Needed: the rigid middle of a driven wheel for a toy robot car, 40,000 a year. It joins a gearmotor's shaft to a rubber tyre. Distances run along the axle from the tyre's mid-plane, outward positive.

- Shaft: 3 mm diameter, 2.5 mm across its single flat, with a 0.2 mm end chamfer. Its end lies at +2.6 mm.
- The bracket that holds the motor ends at -5.4 mm and must not be rubbed.
- Tyre: 6.5 mm wide. It seats on 28.2 mm diameter and has a central groove for a ridge of 29.8 mm, 2 mm wide.
- Torque up to 0.03 N m; weight on the wheel 0.45 N.
- The wheel must stay on through carton drops, without glue or a screw.
- Whoever fits it must see from outside which way the flat lies.

ABS, injection moulded, takes the D-shaped bore, the tyre's ridge and the spokes in one shot. The mould parts on the ridge, where the tyre hides the line.

The bore is 0.04 mm over the shaft, so its flat takes the torque. Three crush ribs, 0.1 mm tight on the diameter, keep the wheel on. At +2.6 mm the bore narrows to 2.3 mm and the shaft's end stops there. The 6 mm hub then ends at -4.55 mm, 0.85 mm clear of the motor's bracket. At 0.03 N m, half the flat carries about 40 N over 1.1 x 6.65 mm, between the chamfers. That is 5.4 MPa on average and about 11 MPa at the flat's edge, where ABS yields at about 40 MPa.

A solid disc 6.5 mm thick would sink as it cooled. Three kidney-shaped windows leave 3.2 mm spokes, and blind holes 4.5 mm deep core out the thick places where spokes meet rim. A notch on the outer face points to the flat's side.

The model, in FreeCAD:

```python
"""Wheel centre."""

import FreeCAD as App
import Part
from FreeCAD import Vector
from math import asin, cos, degrees, radians, sin, tan

DRAFT = 0.6  # degrees, on all mouldings
SLOPE = tan(radians(DRAFT))
LEAD_IN = 0.3
ROOT = 0.4  # radius in the mouldings' inside corners
RIB_R = 0.3  # crush ribs
WHEEL_W = 6.5
WHEEL_X = 34
RIM_D = 28.2
BEAD_D, BEAD_W = 29.8, 2  # rib that keeps the tyre on the rim
WINDOWS, WINDOW_R0, WINDOW_R1, WINDOW_CORNER, SPOKE_W = 3, 4.3, 11.4, 2.6, 3.2
NOTCH_W, NOTCH_DEPTH = 1, 0.6  # marks the flat's side on the hub
HUB_D, HUB_L = 6, 1.3  # inner hub
HUB_PLAY, HUB_PRESS, HUB_RIBS = 0.04, 0.1, 3  # crush ribs in the bore grip the shaft
HUB_EYE_D = 2.3  # the bore narrows to this at its outer end, and the shaft's end stops on the step
CORING_D, CORING_R, CORING_DEPTH = 2.4, 11.2, 4.5  # in the inner face, where the spokes meet the rim
MOTOR_X = 27.3  # the gearbox's face
SHAFT_D = 3
SHAFT_FLAT = 2.5
SHAFT_L = 9.3
SHAFT_CHAMFER = 0.2

ORIGIN, AXIS = Vector(0, 0, 0), Vector(0, 0, 1)


def polar(r, angle, z=0):
    return Vector(r * cos(radians(angle)), r * sin(radians(angle)), z)


def polar_copies(shape, count, start=0):
    return [shape.rotated(ORIGIN, AXIS, start + k * 360 / count) for k in range(count)]


def turned(points):
    """The solid of revolution about Z of a profile of (r, z) points."""
    points = [Vector(r, 0, z) for r, z in points]
    return Part.Face(Part.makePolygon(points + points[:1])).revolve(ORIGIN, AXIS, 360)


def wheel_window(grow, z):
    """The kidney between two spokes, centred on +x."""
    r0, r1, corner = WINDOW_R0 - grow, WINDOW_R1 + grow, WINDOW_CORNER + grow
    half = 180 / WINDOWS
    inset = SPOKE_W / 2 - grow + corner  # from the spoke's centre line to the corners' centres
    a0 = half - degrees(asin(inset / (r0 + corner)))
    a1 = half - degrees(asin(inset / (r1 - corner)))
    c0, c1 = polar(r0 + corner, a0, z), polar(r1 - corner, a1, z)
    side = half + 90  # direction from the corners' centres to the spoke
    upper = [
        polar(r1, a1, z),
        c1 + polar(corner, (a1 + side) / 2),
        c1 + polar(corner, side),
        c0 + polar(corner, side),
        c0 + polar(corner, (a0 + 180 + side) / 2),
        polar(r0, a0, z),
    ]
    lower = [Vector(p.x, -p.y, p.z) for p in upper]
    curves = [
        Part.Arc(lower[0], Vector(r1, 0, z), upper[0]),
        Part.Arc(upper[0], upper[1], upper[2]),
        Part.LineSegment(upper[2], upper[3]),
        Part.Arc(upper[3], upper[4], upper[5]),
        Part.Arc(upper[5], Vector(r0, 0, z), lower[5]),
        Part.Arc(lower[5], lower[4], lower[3]),
        Part.LineSegment(lower[3], lower[2]),
        Part.Arc(lower[2], lower[1], lower[0]),
    ]
    return Part.Wire([c.toShape() for c in curves])


half, stop = WHEEL_W / 2, MOTOR_X + SHAFT_L - WHEEL_X
edge = [(BEAD_D / 2, 0), (BEAD_D / 2 - LEAD_IN, BEAD_W / 2), (RIM_D / 2, BEAD_W / 2), (RIM_D / 2 - (half - BEAD_W / 2) * SLOPE, half)]
wheel = turned([(0, -half - HUB_L), (HUB_D / 2 - LEAD_IN, -half - HUB_L), (HUB_D / 2, -half), *[(r, -z) for r, z in edge[:0:-1]], *edge, (0, half)])
roots = [
    e for e in wheel.Edges
    if isinstance(e.Curve, Part.Circle) and min(abs(e.Curve.Radius - RIM_D / 2), abs(e.Curve.Radius - HUB_D / 2)) < 0.001
]
wheel = wheel.makeFillet(ROOT, roots)

window = Part.makeLoft([wheel_window(WHEEL_W * SLOPE, -half), wheel_window(0, half)], True, True)
wheel = wheel.cut(polar_copies(window, WINDOWS))

coring = Part.makeCone(CORING_D / 2, CORING_D / 2 - 2 * CORING_DEPTH * SLOPE, CORING_DEPTH, Vector(CORING_R, 0, -half))
wheel = wheel.cut(polar_copies(coring, WINDOWS, 180 / WINDOWS))

# The bore takes the N20 gearmotor's 3 mm D shaft: the flat carries the torque, the ribs keep the wheel on, and the seat stops it 0.85 off the bracket
bore, eye = (SHAFT_D + HUB_PLAY) / 2, HUB_EYE_D / 2
shaft = turned([(0, -WHEEL_W), (bore, -WHEEL_W), (bore, stop - SHAFT_CHAMFER), (bore - SHAFT_CHAMFER, stop), (eye, stop), (eye, WHEEL_W), (0, WHEEL_W)])
flat = SHAFT_FLAT + HUB_PLAY - bore
shaft = shaft.cut(Part.makeBox(SHAFT_D, 2 * SHAFT_D, 4 * WHEEL_W, Vector(flat, -SHAFT_D, -2 * WHEEL_W)))
wheel = wheel.cut(shaft)

mouth = [
    e for e in wheel.Edges
    if abs(e.CenterOfMass.z + half + HUB_L) < 0.001 and e.BoundBox.XMin > -bore - 0.1
]
wheel = wheel.makeChamfer(LEAD_IN, mouth)

rib_x = (SHAFT_D - HUB_PRESS) / 2 + RIB_R
rib_tip = Part.makeCone(RIB_R / 2, RIB_R, HUB_L, Vector(rib_x, 0, -half))
rib = Part.makeCylinder(RIB_R, half + stop - HUB_L, Vector(rib_x, 0, -half + HUB_L))
ribs = polar_copies(rib_tip, HUB_RIBS, 180 / HUB_RIBS) + polar_copies(rib, HUB_RIBS, 180 / HUB_RIBS)
wheel = wheel.fuse(ribs).removeSplitter()

wheel = wheel.cut(Part.makeBox(WINDOW_R0 + 1, NOTCH_W, NOTCH_DEPTH, Vector(0, -NOTCH_W / 2, half - NOTCH_DEPTH)))

result = wheel
Part.show(result)
```
